The base of a desktop robot arm, 50 a year, stands on 270 mm square of indoor table under a 5 N turntable tipping with 0.3 N m, and hides the leads. From its top face's middle, at (x,y) in mm, it takes a column on four M3 at radius 38.5, from 45 degrees, with 3 mm dowels at 60 and 240 and a 12 mm lead drop at (-27,0); a cell holder on M3 at (-91,-29.9) and (-17.5,-72), with 3 mm stops at y -112.8, x -102.55 and each 19.7 on; and a contact board beneath, screwed at (-66±19.7,-78.4±31), its leaves rising at x -95.55 and each 19.7 on, y -78.4±30.5, its thermistor at (-75.85,-92.4). Screws hold a controller at (69±22,-71±9.25), boards at (66,90±14.5), (-10,90±24) and (-82,76±24), a switch at (92,95±14) and, beneath, a rear-facing USB charger at (35±6.5,101.4); plugs rise at (49.5,60.5), (-64,75) and (76,-62). It stands on four feet, 10 mm wide and 3 mm high, at (±111,±111) under its cover.

The outermost screw lies at y 114. Its head and a 2.4 mm rim need about 6 mm more, so the plate is 240 mm square. That would fill a common printer's bed, and the many holes must agree with each other, so I mill it from ABS sheet.

Solid, 240 x 240 x 13.4 mm would weigh 0.81 kg. Pockets from below leave a 2 mm skin between 3 mm ribs, and the leads run there through notches in the ribs. Floors stay 4 to 6 mm thick where screws, inserts and pins need hold. The column's dowel holes are blind, so neither of its pins can drop among the leads. Eight 8 x 13 mm slots let the contact leaves up.

The rim reaches 3.4 mm below the ribs and hides the edge of a thin cover, which seven small screws hold. A 14 mm notch at the rear clears the USB plug.

The model, in build123d:

```python
"""Plate."""

from collections import namedtuple
from math import cos, radians, sin
from build123d import *

PLAY = 0.2  # between the charger's board and the rim
LEAD_IN = 0.4
M3_CLEAR, M3_HEAD_ROOM = 3.4, 6.2
INSERT_D = 4
INSERT_BLIND = 5
SMALL_PILOT = 1.7
DOWEL_D, DOWEL_SEAT, DOWEL_CLEAR, DOWEL_L, DOWEL_SUNK = 3, 2.97, 3.4, 8, 5  # ISO 2338 pins in reamed seats
MODULE_THREAD = 2
PLATE = 240
PLATE_H = 13.4
PLATE_CORNER = 1
SKIN, FLOOR, POST_FLOOR, BAY_FLOOR = 2, 4, 5, 6  # pockets keep a thicker floor where screws need it
RIM, RIB, RIB_H, POCKET_R = 2.4, 3, 10, 6
RIB_IN, RIB_OUT, NOTCH_W, WIDE_NOTCH, NOTCH_L, SCREW_LAND = 18, 72, 14, 20, 17, 6
FOOT_LAND = 105
COVER_EDGE = 114.5
INSIDE = PLATE / 2 - RIM
COVER_SCREWS = [(x, y) for x in (-COVER_EDGE, COVER_EDGE) for y in (-RIB_OUT, RIB_OUT)] + [(RIB_IN, y) for y in (-COVER_EDGE, -RIB_IN, COVER_EDGE)]
DROP_X, DROP_D = -27, 12  # leads come down from the pedestal
RISER_AT, RISER_L, RISER_W, OPENING_R = (49.5, 60.5), 38, 17, 2.5  # and go up to the servo board
BATTERY_LANE, FLAT_LANE, CHARGE_LANE = -41, 38, 54
BOLT_R = 38.5
PEDESTAL_BOLTS = [(BOLT_R * cos(radians(a)), BOLT_R * sin(radians(a))) for a in range(45, 360, 90)]
PEDESTAL_DOWELS = [(BOLT_R * cos(radians(a)), BOLT_R * sin(radians(a))) for a in (60, 240)]
DOWEL_BLIND = DOWEL_L - DOWEL_SUNK + 0.3  # the plate's holes are blind, so no pin can drop among the leads
CELL_L = 65
CELL_PITCH = 19.7  # 19 would leave the cell holder's printed walls less than two beads thick
CRADLE_X = -66
CRADLE_Y = -78.4
CELLS = [(i - 1.5) * CELL_PITCH for i in range(4)]
CRADLE_EARS = [(-25, 48.5), (48.5, 6.4)]
STOP_X = -7
STOP_GAP = 0.4
STOPS = [(x + STOP_X, -CELL_L / 2 - STOP_GAP - DOWEL_D / 2) for x in CELLS]
THERMISTOR_AT = (CELLS[1], -14)
CELL_BOARD_SCREWS = [(i * CELL_PITCH, j * 31) for i in (-1, 1) for j in (-1, 1)]
SLOT_Y = 30.5
SLOT_W = 8
SLOT_L = 13
CONTACTS = [(x, j) for j in (-1, 1) for x in CELLS]
CELL_WELL = 22
Series = namedtuple("Series", "pitch pin hole ends width floor shroud top")
XH = Series(pitch=2.5, pin=0.64, hole=1, ends=3.3, width=4.1, floor=2, shroud=7, top=9.8)
REG_X = -82
REG_Y = 76
REG_WAY_AT, REG_WAY_W, REG_WAY_L = (-64, 75), 12, 19  # passes its lead and plug
STRAP_PITCH = 48
BOARD_STRAP_X = -33
BOARD_X = 23
BOARD_Y = 90
BOARD_SCREWS = [(43, -14.5), (43, 14.5)]
Header = namedtuple("Header", "series pins x y turn")
SIGNAL_HEADER = Header(XH, 7, -22.5, 0, 90)
ESP_X = 69
ESP_Y = -71
ESP_L = 49.5
ESP_W = 24
ESP_INSET = 2.75
ESP_HEADER, ESP_WAY_L, ESP_WAY_W = SIGNAL_HEADER._replace(x=7, y=9, turn=0), 21, 8  # under the controller
ESP_HOLES = [(i * (ESP_L / 2 - ESP_INSET), j * (ESP_W / 2 - ESP_INSET)) for i in (-1, 1) for j in (-1, 1)]
CHARGER_X = 35
CHARGER_L = 20
CHARGER_PITCH = 13
CHARGER_HOLE_Y = -6
CHARGER_Y = INSIDE - PLAY - CHARGER_L / 2
USB_NOTCH = 14
CHARGER_SCREWS = [(CHARGER_X + i * CHARGER_PITCH / 2, CHARGER_Y + CHARGER_HOLE_Y) for i in (-1, 1)]
POD_X = 92
POD_Y = 95
POD_SCREWS = [(0, -14), (0, 14)]
STRAP_SCREWS = [(x, y + j * STRAP_PITCH / 2) for x, y in ((REG_X, REG_Y), (BOARD_X + BOARD_STRAP_X, BOARD_Y)) for j in (-1, 1)]


def shifted(points, x, y):
    return [(u + x, v + y) for u, v in points]


def pocket(column, row, left=-INSIDE, right=INSIDE, front=-INSIDE, rear=INSIDE):
    """Middle, length, width and floor of the plate's pocket between the ribs, or of a well in it; the first one is the battery bay."""
    ribs = [-INSIDE - RIB / 2, -RIB_OUT, -RIB_IN, RIB_IN, RIB_OUT, INSIDE + RIB / 2]
    span = 2 if (column, row) == (0, 0) else 1
    x0, x1 = max(ribs[column] + RIB / 2, left), min(ribs[column + span] - RIB / 2, right)
    y0, y1 = max(ribs[row] + RIB / 2, front), min(ribs[row + span] - RIB / 2, rear)
    if row in (0, 4):
        x0, x1 = max(x0, -FOOT_LAND), min(x1, FOOT_LAND)
    floor = max([SKIN] + [thickness for thickness, screws in FLOORS.items() for x, y in screws if x0 < x < x1 and y0 < y < y1])
    return (x0 + x1) / 2, (y0 + y1) / 2, x1 - x0, y1 - y0, floor


POST_SCREWS, BAY_SCREWS = shifted(ESP_HOLES, ESP_X, ESP_Y), shifted(CELL_BOARD_SCREWS, CRADLE_X, CRADLE_Y)
SEAT_SCREWS, FOOT_SCREWS = shifted(BOARD_SCREWS, BOARD_X, BOARD_Y), STRAP_SCREWS + shifted(POD_SCREWS, POD_X, POD_Y)
PLATE_INSERTS, PLATE_STOPS = shifted(CRADLE_EARS, CRADLE_X, CRADLE_Y), shifted(STOPS, CRADLE_X, CRADLE_Y)
PLATE_PILOTS, PLATE_LARGE = POST_SCREWS + SEAT_SCREWS + BAY_SCREWS, PEDESTAL_BOLTS + FOOT_SCREWS + shifted([THERMISTOR_AT], CRADLE_X, CRADLE_Y)
PLATE_SINKS = PEDESTAL_BOLTS[2:]  # heads sunk in a thicker floor than their fellows'
COVER_PILOT, BOLT_LAND = 6.5, PEDESTAL_BOLTS[0][0] + SCREW_LAND
FLOORS = {FLOOR: PEDESTAL_BOLTS + CHARGER_SCREWS, POST_FLOOR: POST_SCREWS, BAY_FLOOR: BAY_SCREWS}
POCKETS = [pocket(column, row) for row in range(5) for column in range(5) if (column, row) not in ((0, 1), (1, 0), (1, 1))]
POST_FRONT, POST_REAR = POST_SCREWS[0][1] - SCREW_LAND, POST_SCREWS[1][1] + SCREW_LAND
WELLS = [pocket(0, 0, right=PLATE_INSERTS[1][0] - POCKET_R, front=CRADLE_Y - CELL_WELL, rear=CRADLE_Y + CELL_WELL),
         pocket(1, 3, right=-BOLT_LAND), pocket(3, 3, left=BOLT_LAND), pocket(3, 1, left=BOLT_LAND, front=POST_REAR),
         pocket(4, 1, front=POST_REAR), pocket(3, 0, rear=POST_FRONT), pocket(4, 0, rear=POST_FRONT)]
NOTCHES = [*[(x, j * RIB_IN, NOTCH_W, NOTCH_L, POST_FLOOR) for x in (BATTERY_LANE, FLAT_LANE) for j in (-1, 1)], (CHARGE_LANE, RIB_OUT, NOTCH_W, NOTCH_L, POST_FLOOR),
           *[(i * RIB_IN, y, NOTCH_L + POCKET_R, WIDE_NOTCH, FLOOR) for i in (-1, 1) for y in (0, RISER_AT[1])]]
OPENINGS = [*[(CRADLE_X + x, CRADLE_Y + j * SLOT_Y, SLOT_W, SLOT_L) for x, j in CONTACTS], (*RISER_AT, RISER_L, RISER_W),
            (*REG_WAY_AT, REG_WAY_W, REG_WAY_L), (ESP_X + ESP_HEADER.x, ESP_Y + ESP_HEADER.y, ESP_WAY_L, ESP_WAY_W)]
CUT = Mode.SUBTRACT
UP = (0, 0, 1)
DOWN = (0, 0, -1)
STANDING = (Align.CENTER, Align.CENTER, Align.MIN)


def blocks(points, length, width, z0, z1, mode=Mode.ADD):
    with Locations(*[(x, y, min(z0, z1)) for x, y in points]):
        Box(length, width, abs(z1 - z0), align=STANDING, mode=mode)


def bosses(points, d, z0, z1, mode=Mode.ADD):
    with Locations(*[(x, y, min(z0, z1)) for x, y in points]):
        Cylinder(d / 2, abs(z1 - z0), align=STANDING, mode=mode)


def holes(points, d, z0, z1, lead_in=0):
    """Holes along z from their mouth at z0 to z1."""
    bosses(points, d, z0, z1, CUT)
    if lead_in:
        with Locations(*[Plane((x, y, z0), z_dir=UP if z1 > z0 else DOWN).location for x, y in points]):
            Cone(d / 2 + lead_in, d / 2, lead_in, align=STANDING, mode=CUT)


def raised(sketch, z0, z1, mode=Mode.ADD):
    extrude(sketch.moved(Location((0, 0, z0))), amount=z1 - z0, dir=UP, mode=mode)


def rounded(x0, x1, width, corner, y=0):
    with BuildSketch() as bar:
        with Locations(((x0 + x1) / 2, y)):
            RectangleRounded(x1 - x0, width, corner)
    return bar.sketch


with BuildPart() as plate:
    raised(rounded(-PLATE / 2, PLATE / 2, PLATE, PLATE_CORNER), -PLATE_H, 0)
    chamfer(plate.edges().group_by(Axis.Z)[-1], LEAD_IN)
    # Rebate for the cover, pockets, and notches for the leads
    raised(rounded(-INSIDE, INSIDE, 2 * INSIDE, POCKET_R), -PLATE_H, -RIB_H, CUT)
    for thickness in (BAY_FLOOR, POST_FLOOR, FLOOR, SKIN):
        with BuildSketch(Plane.XY.offset(-RIB_H)):
            for x, y, length, width, floor in POCKETS + WELLS + NOTCHES:
                if floor == thickness:
                    with Locations((x, y)):
                        RectangleRounded(length, width, POCKET_R)
        extrude(amount=RIB_H - thickness, mode=CUT)
    # Screw, insert and dowel holes
    holes(COVER_SCREWS, SMALL_PILOT, -RIB_H, COVER_PILOT - RIB_H)
    holes(PLATE_PILOTS, SMALL_PILOT, 0, -BAY_FLOOR)
    holes(CHARGER_SCREWS, MODULE_THREAD, 0, -FLOOR)
    holes(PLATE_LARGE, M3_CLEAR, 0, -FLOOR)
    holes(PLATE_SINKS, M3_HEAD_ROOM, -FLOOR, -BAY_FLOOR)
    holes(PLATE_INSERTS, INSERT_D, 0, -INSERT_BLIND)
    holes(PEDESTAL_DOWELS, DOWEL_CLEAR, 0, -DOWEL_BLIND, lead_in=LEAD_IN)
    holes(PLATE_STOPS, DOWEL_SEAT, 0, -BAY_FLOOR, lead_in=LEAD_IN)
    # Ways for contacts, leads and plugs
    with BuildSketch():
        for x, y, length, width in OPENINGS:
            with Locations((x, y)):
                RectangleRounded(length, width, OPENING_R)
    extrude(amount=-RIB_H, mode=CUT)
    holes([(DROP_X, 0)], DROP_D, 0, -FLOOR, lead_in=LEAD_IN)
    blocks([(CHARGER_X, PLATE / 2)], USB_NOTCH, 2 * RIM, -PLATE_H, -FLOOR, CUT)

result = plate.part
```
